This lever pushes a robot vacuum's bumper out and reports a knock. One piece must serve both sides, turned over.

Datum is its pivot, a fixed upright post of 6 mm diameter with 5.3 mm between shoulder and screw collar; x points outward, y rearward. At rest the bumper's inner wall, of 164.6 mm radius, touches the lever at x 53.2, y -16.7, facing 34.5 degrees off straight back. It moves 4 mm rearward. A compression spring (5 mm outside, 0.6 mm wire, 7 N) lies along x at y 10 and pushes outward from a seat at x -14.5; it is 13 mm long at rest. An infrared beam crosses at x -10, y 20, in a slot that runs along x and is 3.4 mm wide across it. It must be clear at rest and cut well before the bumper's travel ends. The spring stays loaded for years. Yearly need: 200,000.

Acetal slides well on the post and the bumper, and I have it in black because carbon black stops infrared. The lever is 5 mm high and symmetrical about its middle plane, where the mould parts, so it fits the other side turned over.

A 10.8 mm hub with a 6.35 mm bore turns on the post. One arm ends in a 6 mm round nose that slides along the bumper's wall. The tail carries a 3.4 mm peg for the spring, and a 1.4 mm thick flag whose edge stops 0.6 mm short of the beam. At full travel the lever turns about 5.2 degrees and the flag moves 1.8 mm, so the beam is cut by about half travel.

The spring's moment, 7 N × 10 mm = 70 N·mm, never goes away, and acetal creeps. A 2.5 mm web from tail to nose stiffens the arm against that.

CAD program (CadQuery, mm):

```python
"""Bumper lever. The same on both sides, turned over."""

import math
import cadquery as cq

DRAFT = 0.5
SKIRT_Z = 19.5  # lower edge of the bumper; heights count from the floor, and the places of bumper, pivot and beam from the robot's centre
BUMPER_Y = -3  # its centre stands ahead of the body's
BUMPER_IN_R = 164.5
LEVER_PIVOT, LEVER_Z, LEVER_H = (40, -122), 34.5, 5
LEVER_NOSE_ANGLE, LEVER_NOSE_D = 34.5, 6
LEVER_TAIL = 20.5
LEVER_SPRING_Y = 10
LEVER_SPRING_D = 5
LEVER_WEB, LEVER_KNEE, LEVER_BELLY = 2.5, (20, -5.5), (20, -12)  # a web keeps the arm straight under the spring's lasting load
OPTO_AT = (30, -102)
FLAG_GAP = 0.6  # from the beam to the flag at rest
BOSS_D = 6


def tan(degrees):
    return math.tan(math.radians(degrees))


def polar(r, angle, about=(0, 0)):
    return about[0] + r * math.cos(math.radians(angle)), about[1] + r * math.sin(math.radians(angle))


def heading(a, b):
    return math.degrees(math.atan2(b[1] - a[1], b[0] - a[0]))


def disc(d, at=(0, 0), draft=DRAFT):
    """A round of half the lever's height; a negative draft widens it on the way up."""
    return cq.Workplane("XY").moveTo(*at).circle(d / 2).extrude(LEVER_H / 2, taper=draft)


LEVER_NOSE = polar(BUMPER_IN_R + (LEVER_Z - SKIRT_Z - LEVER_H / 2) * tan(DRAFT) - LEVER_NOSE_D / 2, LEVER_NOSE_ANGLE - 90, (0, BUMPER_Y))

nose = (LEVER_NOSE[0] - LEVER_PIVOT[0], LEVER_NOSE[1] - LEVER_PIVOT[1])
flag = OPTO_AT[0] + FLAG_GAP - LEVER_PIVOT[0]

# The arm's sides touch a circle of radius 2 at the pivot and one of 1.6 at the nose
way = heading((0, 0), nose)
spread = math.degrees(math.acos((2 - 1.6) / math.dist((0, 0), nose)))
arm = (
    cq.Workplane("XY")
    .polyline([
        polar(2, way - spread),
        polar(1.6, way - spread, nose),
        polar(1.6, way + spread, nose),
        polar(2, way + spread),
    ])
    .close()
    .extrude(LEVER_H / 2, taper=DRAFT)
)

tail = (
    cq.Workplane("XY")
    .moveTo(0, (LEVER_TAIL + 0.7) / 2)
    .rect(3, LEVER_TAIL + 0.7)
    .extrude(LEVER_H / 2, taper=DRAFT)
)
vane = (
    cq.Workplane("XY")
    .moveTo(flag / 2, LEVER_TAIL)
    .rect(-flag, 1.4)
    .extrude(LEVER_H / 2, taper=DRAFT)
)

# The web, on either side of the arm
upper_web = (
    cq.Workplane("XY")
    .polyline([(0, LEVER_TAIL), (0, 0), LEVER_KNEE])
    .close()
    .extrude(LEVER_WEB / 2, taper=DRAFT)
)

# The belly is rounded with a radius of 10
heel = (0, -BOSS_D / 2 - 2)
way_in, way_out = heading(heel, LEVER_BELLY), heading(LEVER_BELLY, nose)
reach = 10 * tan((way_out - way_in) / 2)  # from the corner to the ends of its arc
lower_web = (
    cq.Workplane("XY")
    .moveTo(0, 0)
    .lineTo(*heel)
    .lineTo(*polar(-reach, way_in, LEVER_BELLY))
    .tangentArcPoint(polar(reach, way_out, LEVER_BELLY), relative=False)
    .lineTo(*nose)
    .close()
    .extrude(LEVER_WEB / 2, taper=DRAFT)
)

lever = (
    disc(BOSS_D + 4.8)
    .union(arm)
    .union(disc(LEVER_NOSE_D, nose))
    .union(tail)
    .union(vane)
    .union(upper_web)
    .union(lower_web)
    .cut(disc(BOSS_D + 0.35, draft=-DRAFT))
    .cut(disc(LEVER_NOSE_D - 3.4, nose, -DRAFT))
    .mirror("XY", union=True)
)

# peg for the spring
peg = (
    cq.Workplane("YZ", origin=(-4, 0, 0))
    .moveTo(LEVER_SPRING_Y, 0)
    .circle((LEVER_SPRING_D - 1.6) / 2)
    .extrude(4)
)

result = lever.union(peg)
```
